- The outer skin over and beside the right-hand lockers of a delivery vehicle: the roof's edge and both uprights.
- Datum: the vehicle's middle on the ground; x forward, y toward this side, z up.
- It fixes to a locker box whose ends lie at x ±739 and whose top lies at z 1,134.
- It leaves free a door surround that ends at x ±743, z 1,138.
- Neighbours: roof and end panels up to y 298, roof at z 1,210; lower corner panels with their outer face at y 435 and top edge at z 613.
- M20 camera looking straight out at x 0, z 1,175. M16 marker lamp at x 840, z 817. A status lamp's body, 10.8 mm across, stands upright through the skin at x 600, y 388.
- A key must reach hinge screws at y 356, at three heights at each end: z 736, 829 and 1,081.
- Sun, rain, knocks. 300 a year.

The part is almost 2 m long, and only 300 are needed a year, so I vacuum-form it from ASA over a one-sided tool. The nominal skin is 3 mm, and ASA stands sunlight.

One piece covers both uprights and the roof's edge, so no seam lies above the doors. The door opening turns inward as a deep reveal with 2.5 degrees of draft. The draft lets the part off its tool and also narrows the opening from x ±745 at the face to ±739 at the back, where the reveal meets the locker box and is bonded.

The roof's edge slopes, so a camera there would look upward. A raised pod gives it an upright face at y 434.

Holes are drilled after forming: 20.5 mm for the camera, 16.5 for the marker and 12 for the status lamp. Six more of 12 mm in the reveal let a key through to the hinge screws.

CAD program (CadQuery, mm):

```python
"""Right hoop. Here y points left, against the brief's y, so the part lies at negative y."""

import math
import cadquery as cq

SIDES = (-1, 1)
SKIN = 3
SEAM = 2
DRAFT = 2.5
SIDE_Y, BAND_Y, BAND_RISE, BAND_R = 435, 300, 62, 240  # the white band that runs round the flank
CREASE_X, CREASE_Z, CREASE_R, CREASE_BLEND = 932, 1148, 122, 10
LEAN_Z, LEAN_R = 650, 3000
ROOF_Z = CREASE_Z + BAND_RISE
WAIST_Z = 613
FLARE_Y = 450
OPENING_X, OPENING_Z, OPENING_R = 745, 1140, 7.5
POD_BASE, POD_TOP, POD_Y, POD_Z, SIDE_CAMERA_Z = 160, 68, 434, 1200, 1175
MARKER_X = 840
MARKER_Z = 817
STATUS_X, STATUS_Y = 600, 388
END_RISE = 59
END_CROWN = 42
END_X = CREASE_X + END_RISE + END_CROWN
MAST_TOP = 1415
CAMERA_D = 20
BOX_X = 739
PANS = ((665, 180), (955, 290))
HINGE_Y = 356
HINGE_PLAY = 0.8
HINGE_SCREW = 19  # from the pan's edge
THRUST_FLANGE = (10, 0.5)
HINGE_LIFT = HINGE_PLAY - THRUST_FLANGE[1]  # a door hangs on its upper bush's flange, so all the end play lies below
HINGE_SCREW_Z = [z + HINGE_LIFT + k * (height / 2 - HINGE_SCREW) for z, height in PANS for k in SIDES]


def crease(rise=0, offset=0):
    """The flank's crease seen from the side, or a line that runs so far outside it."""
    lean = math.asin((CREASE_Z - CREASE_R - LEAN_Z) / (LEAN_R - CREASE_R))
    lean_x = CREASE_X - LEAN_R
    shoulder_x = lean_x + (LEAN_R - CREASE_R) * math.cos(lean)

    def leaning(angle):
        return lean_x + (LEAN_R + rise) * math.cos(angle), LEAN_Z + (LEAN_R + rise) * math.sin(angle)

    def shoulder(angle):
        radius = CREASE_R + rise
        return shoulder_x + radius * math.cos(angle), CREASE_Z - CREASE_R + radius * math.sin(angle)

    return (
        cq.Workplane("XZ")
        .workplane(offset=offset)
        .moveTo(CREASE_X + rise, WAIST_Z - 50)
        .lineTo(CREASE_X + rise, LEAN_Z)
        .threePointArc(leaning(lean / 2), leaning(lean))
        .threePointArc(shoulder((lean + math.pi / 2) / 2), shoulder(math.pi / 2))
        .lineTo(0, CREASE_Z + rise)
    )


def side_body(inset):
    """One half of the white body above the waist: band and flat flank, so far inside the outer face."""
    # the band's arc, as (y outward, rise over the crease)
    chord_y, chord_rise = SIDE_Y - BAND_Y, CREASE_BLEND / 2 - BAND_RISE
    chord = math.hypot(chord_y, chord_rise)
    reach = math.sqrt(BAND_R**2 - chord**2 / 4)
    centre_y = BAND_Y + chord_y / 2 + reach * chord_rise / chord
    centre_rise = BAND_RISE + chord_rise / 2 - reach * chord_y / chord
    radius = BAND_R - inset
    back = BAND_Y - 20
    foot_y = centre_y + math.sqrt(radius**2 - (-40 - centre_rise) ** 2)
    back_rise = centre_rise + math.sqrt(radius**2 - (back - centre_y) ** 2)
    middle = radius * math.sqrt(0.5)

    band = (
        cq.Workplane("XY", origin=(CREASE_X, 0, WAIST_Z - 50))
        .moveTo(-40, -back)
        .lineTo(-40, -foot_y)
        .threePointArc((centre_rise + middle, -centre_y - middle), (back_rise, -back))
        .close()
        .sweep(crease(), transition="transformed")
    )
    flank = crease(-35, back).lineTo(0, WAIST_Z - 50).close().extrude(FLARE_Y + 5 - back)
    return (
        band.union(flank)
        .intersect(cq.Workplane("XY").box(2 * END_X, 2 * (SIDE_Y - inset), 2 * MAST_TOP))
        .faces("<Y")
        .edges("not(<X or <Z)")
        .fillet(CREASE_BLEND - inset)
    )


def hoop_body(inset):
    """The white hoop over the lockers, with the side camera's pod and the reveal of the opening."""
    slope = math.atan2(POD_Z - CREASE_Z, POD_BASE - POD_TOP)

    def pod(grow):
        foot = POD_BASE + (grow + 20 * math.cos(slope)) / math.sin(slope)
        top = POD_TOP + grow * math.tan(slope / 2)
        low, high = CREASE_Z - 20, POD_Z + grow
        return (
            cq.Sketch()
            .polygon([(-foot, low), (foot, low), (top, high), (-top, high), (-foot, low)])
            .vertices(">Y")
            .fillet(40 + grow)
        )

    bump = (
        cq.Workplane("XZ")
        .workplane(offset=BAND_Y - inset)
        .placeSketch(pod((POD_Y - BAND_Y) * math.sin(math.radians(DRAFT)) - inset))
        .extrude(POD_Y - BAND_Y, taper=DRAFT)
        .faces("<Y")
        .edges("not <Z")
        .fillet(5 - inset)
    )
    opening = (
        cq.Workplane("ZX", origin=(0, -SIDE_Y, 0))
        .placeSketch(
            cq.Sketch()
            .rect(2 * (OPENING_Z + inset), 2 * (OPENING_X + inset))
            .vertices()
            .fillet(OPENING_R + inset)
        )
        .extrude(SIDE_Y - BAND_Y + 25, taper=DRAFT)
    )
    mouth = cq.selectors.BoxSelector(
        (-OPENING_X - 5, -SIDE_Y - 1, WAIST_Z),
        (OPENING_X + 5, -SIDE_Y + inset + 0.01, OPENING_Z + inset + 0.5),
    )
    return (
        side_body(inset)
        .mirror("YZ", union=True)
        .union(bump)
        .cut(opening)
        .edges(mouth)
        .fillet(OPENING_R - inset)
    )


def make_right_hoop():
    room = (
        cq.Workplane("XY")
        .box(2 * END_X, FLARE_Y - BAND_Y, MAST_TOP - WAIST_Z - SEAM, centered=(True, False, False))
        .translate((0, -FLARE_Y, WAIST_Z + SEAM))
    )
    hoop = hoop_body(0).intersect(room).cut(hoop_body(SKIN))

    camera = (
        cq.Workplane("XZ")
        .workplane(offset=SIDE_Y - 10)
        .center(0, SIDE_CAMERA_Z)
        .circle((CAMERA_D + 0.5) / 2)
        .extrude(FLARE_Y - SIDE_Y + 10)
    )
    marker = (
        cq.Workplane("XZ")
        .workplane(offset=BAND_Y)
        .center(MARKER_X, MARKER_Z)
        .circle(16.5 / 2)
        .extrude(FLARE_Y - BAND_Y)
    )
    status = (
        cq.Workplane("XY", origin=(STATUS_X, -STATUS_Y, CREASE_Z + 10))
        .circle(12 / 2)
        .extrude(ROOF_Z - CREASE_Z - 10)
    )
    hoop = hoop.cut(camera).cut(marker).cut(status)
    for e in SIDES:
        # a key reaches the hinges' screws through these
        keyholes = (
            cq.Workplane("YZ", origin=(e * BOX_X, 0, 0))
            .pushPoints([(-HINGE_Y, z) for z in HINGE_SCREW_Z])
            .circle(12 / 2)
            .extrude(e * (OPENING_X + 5 - BOX_X))
        )
        hoop = hoop.cut(keyholes)
    return hoop


result = make_right_hoop()
```
